This part holds one wheel axle of an indoor robot under its deck. Four are needed for the one robot we build a year.

Datum: the axle's centreline, and the seat of the outer bearing's flange. The deck's flat underside is 49 mm above the axle. Two flanged ball bearings, 28 mm outside diameter, go in from opposite ends; their flanges are 30.5 mm across. The axle's shoulder and clip hold the two flanges 30.1 mm apart; their seats are 30 mm apart, which leaves the axle 0.1 mm of end play. The bearings must slide out for service, and their flanges locate the axle endways.

Two M6 screws come down through the deck, 19 mm to each side of the axle and midway between the flange seats. They reach 15 mm below the deck's underside.

The robot weighs 60 kg and has no suspension, so two wheels may carry it all: 294 N upward, 41.5 mm outboard of the outer flange seat.

The bearings must share one straight bore, so I mill the block from 6061 plate and bore the 28 mm H7 seat right through. The outer rings slide in and the flanges stop against the two faces, 30 mm apart. I mill that length to +0/-0.1 mm, so that the end play is never lost. A 0.4 mm chamfer at each end leads them in.

The wheel tries to tip the block about its outer edge with 294 × 41.5 = 12.2 N m. The screws stand 15 mm from that edge, so they share 813 N, about 407 N each, which is light work for M6. Their threads are 17 mm deep and take the full 15 mm of screw.

The block is 56 mm wide, which leaves 6 mm of metal outside the M6 threads and gives a broad seat on the deck. It ends 22 mm below the axle and so keeps 8 mm of metal under the bearings. The lower corners are rounded to 14 mm.

The model, in CadQuery:

```python
"""Bearing block. The axle lies along x and z is up; x = 0 is the middle of the wheel, 41.5 mm outboard of the outer flange seat."""

import cadquery as cq

PITCH = {2.5: 0.45, 3: 0.5, 4: 0.7, 5: 0.8, 6: 1.0}
LEAD_IN = 0.4
SIDES = (1, -1)


def tap(body, d, depth):
    """A blind tapped hole; its core hole runs on for three pitches."""
    return body.cboreHole(round(d - PITCH[d], 2), d, depth, depth + 3 * PITCH[d])


WHEEL_R = 76
DECK_TOP = 135
DECK_T = 10
DECK_UNDER = DECK_TOP - DECK_T - WHEEL_R  # above the axle
HUB_BACK = -38
COLLAR_T = 2
BEARING_D = 28
BEARING_FLANGE = 1.5
BLOCK_T, BLOCK_W = 30, 56
BLOCK_OUT = HUB_BACK - COLLAR_T - BEARING_FLANGE
BLOCK_IN = BLOCK_OUT - BLOCK_T
block_screws = [(0, s * 19) for s in SIDES]

block = (
    cq.Workplane("XY", origin=(BLOCK_IN, 0, -22))
    .box(BLOCK_T, BLOCK_W, DECK_UNDER + 22, centered=(False, True, False))
    .faces(">X")
    .workplane(origin=(0, 0, 0))
    .hole(BEARING_D)  # H7: the outer rings slide in, and their flanges locate the axle
    .edges("%CIRCLE")
    .chamfer(LEAD_IN)
    .edges("|X and <Z")
    .fillet(14)
)

result = tap(
    block.faces(">Z").workplane(origin=(BLOCK_OUT - BLOCK_T / 2, 0, 0)).pushPoints(block_screws),
    6,
    17,
)
```
